A spare loop of 57 mm conduit lies on a robot's arm, round a 250 mm sheave that slides forward to pay it out. Design the tray. Datum: a mark on the rail below; x forward, y to the far side, heights from the rail.

- Rail: four M8 at x −220 and 180, y −33 and 51.
- Two guide rods, 16 mm: y 80 and 180, height 17, from x −377 to 333. Their front ends are screwed to the tray with M6; a welded-on bracket holds the rear ends.
- Sheave centre: y 130, from x −277 to 203.
- Conduit: fixed in an M63 gland at the front, y 265, height 66. It leaves forward at y −5 and swings to either side.
- Lid, M8: near side x −198 and 82, heights 127 and 116; far side x 92 and 262, heights 116 and 109.

The springs push with up to 42 N each. At the rear the loop swells outward. Indoors, dusty; 300 a year.

The tray has to be wide and light and has many holes, so I fold it from 3 mm mild steel. Laser cutting suits 300 a year without a die.

The floor is 430 mm wide, for sheave and loop. Behind x −265 it narrows to a tongue that ends at x −420. This carries the rods' rear bracket without the weight of a full-width floor.

Three walls stand up. The front one holds the rods' ends and, in its tall part, the gland. The near one guards the loop and, with the far one, carries the lid. The far one is tall only along its front 270 mm. Behind that it drops to 18 mm, so that the conduit can bulge out when it is pushed back.

The near front corner has no wall, and its floor is cut away at a slant. The conduit leaves there and can swing to either side without kinking over an edge.

The part in OpenSCAD (millimetres):

```openscad
// Retractor tray.

$fn = 96;
eps = 0.01;

CLEAR_6 = 6.6;
CLEAR_8 = 9;

SHEET = 3;
THIN_GLAND = 63;
TRAY_X = [-265, 330];
TRAY_Y = [-70, 360];
TRAY_HOLES_Y = [-5, 265];
TRAY_HOLE_Z = 66;
ROD_Z = 17;
GUIDE_ROD_L = 710;
GUIDE_RODS = [-50, 50];
TRAY_W = TRAY_Y[1] - TRAY_Y[0];
TRAY_MID = [(TRAY_X[0] + TRAY_X[1]) / 2, (TRAY_Y[0] + TRAY_Y[1]) / 2];
TRAY_CORNERS = corners(TRAY_X[1] - TRAY_X[0], TRAY_W, TRAY_MID[0], TRAY_MID[1]);
TRAY_SCREWS = corners(400, 84, -20, 9);
LID_Z = 140;
LID_TILT = 2.2;
LID_W = TRAY_W + 2 * SHEET;
LID_SPOTS = [[1, [-230, 50]], [-1, [60, 230]]];  // the far wall is cut down at the rear, where the loop swells as it is pushed in
MOUTH = [[110, TRAY_Y[0]], [TRAY_X[1], 62]];
FRONT_W = TRAY_Y[1] - MOUTH[1][1];
TRAY_REAR = TRAY_X[1] - GUIDE_ROD_L - 40;

function corners(w, h, x = 0, y = 0) =
    [for (c = [[-1, -1], [1, -1], [1, 1], [-1, 1]]) [x + c[0] * w / 2, y + c[1] * h / 2]];

function unit(v) = v / norm(v);
function flat(q) = [q[0], q[1]];

// The arc of radius r that rounds corner p, between the directions a and b of its sides.
function rounded(p, a, b, r) =
    let (half = acos(a * b) / 2,
         centre = p + unit(a + b) * r / sin(half),
         start = p + a * r / tan(half) - centre,
         from = atan2(start[1], start[0]),
         sweep = (180 - 2 * half) * sign(cross(-a, b)),
         n = ceil(abs(sweep) * $fn / 360))
    [for (i = [0:n]) centre + r * [cos(from + sweep * i / n), sin(from + sweep * i / n)]];

// Points through corners [x, y], or [x, y, radius] where they are rounded.
function outline(points) =
    let (n = len(points))
    [for (k = [0:n - 1])
        let (q = points[k],
             p = flat(q),
             a = unit(flat(points[(k + n - 1) % n]) - p),
             b = unit(flat(points[(k + 1) % n]) - p))
        each (len(q) > 2 ? rounded(p, a, b, q[2]) : [p])];

// A quarter bend along x, from the edge of the plate out to -y and up.
module bend(length) {
    n = $fn / 4;
    translate([0, 0, 2 * SHEET])
        rotate([90, 0, 90])
            linear_extrude(length)
                polygon([
                    [eps, -2 * SHEET],
                    for (i = [0:n]) 2 * SHEET * [cos(270 - 90 * i / n), sin(270 - 90 * i / n)],
                    [-2 * SHEET, eps],
                    [-SHEET, eps],
                    for (i = [0:n]) SHEET * [cos(180 + 90 * i / n), sin(180 + 90 * i / n)],
                    [eps, -SHEET]
                ]);
}

// A wall bent up from the edge a to b; its sketch has x along the edge and y up.
module wall(a, b) {
    edge = b - a;
    translate([a[0], a[1], 0])
        rotate(atan2(edge[1], edge[0])) {
            bend(norm(edge));
            rotate([90, 0, 0])
                translate([0, 0, SHEET])
                    linear_extrude(SHEET)
                        children();
        }
}

module plate() {
    linear_extrude(SHEET)
        difference() {
            polygon(outline([
                TRAY_CORNERS[0], MOUTH[0], [200, TRAY_Y[0], 60], MOUTH[1],
                TRAY_CORNERS[2], TRAY_CORNERS[3], [TRAY_REAR, 240, 20], [TRAY_REAR, 20, 20]
            ]));
            for (p = TRAY_SCREWS)
                translate(p) circle(d = CLEAR_8);
        }
}

module front_sketch() {
    difference() {
        polygon(outline([[0, 6], [FRONT_W, 6], [FRONT_W, 122], [140, 122, 20], [110, 30, 20], [0, 30, 10]]));
        for (y = GUIDE_RODS)
            translate([(TRAY_HOLES_Y[0] + TRAY_HOLES_Y[1]) / 2 + y - MOUTH[1][1], ROD_Z])
                circle(d = CLEAR_6);
        translate([TRAY_HOLES_Y[1] - MOUTH[1][1], TRAY_HOLE_Z])
            circle(d = THIN_GLAND + 0.6);
    }
}

module lid_screw_holes() {
    translate([TRAY_MID[0], TRAY_MID[1], LID_Z])
        rotate([0, LID_TILT, 0])
            rotate([180, 0, 0])
                for (side = LID_SPOTS, x = side[1])
                    translate([x, side[0] * (LID_W / 2 + 2 * SHEET), 22])
                        rotate([90 * side[0], 0, 0])
                            cylinder(d = CLEAR_8, h = 2 * SHEET + 0.5);
}

difference() {
    union() {
        plate();
        wall(TRAY_CORNERS[0], MOUTH[0])
            polygon(outline([[0, 6], [375, 6], [375, 130, 6], [0, 145, 6]]));
        wall(TRAY_CORNERS[2], TRAY_CORNERS[3])
            polygon(outline([[0, 6], [595, 6], [595, 18], [300, 18, 20], [270, 132, 6], [0, 122]]));
        wall(MOUTH[1], TRAY_CORNERS[2])
            front_sketch();
    }
    lid_screw_holes();
}
```
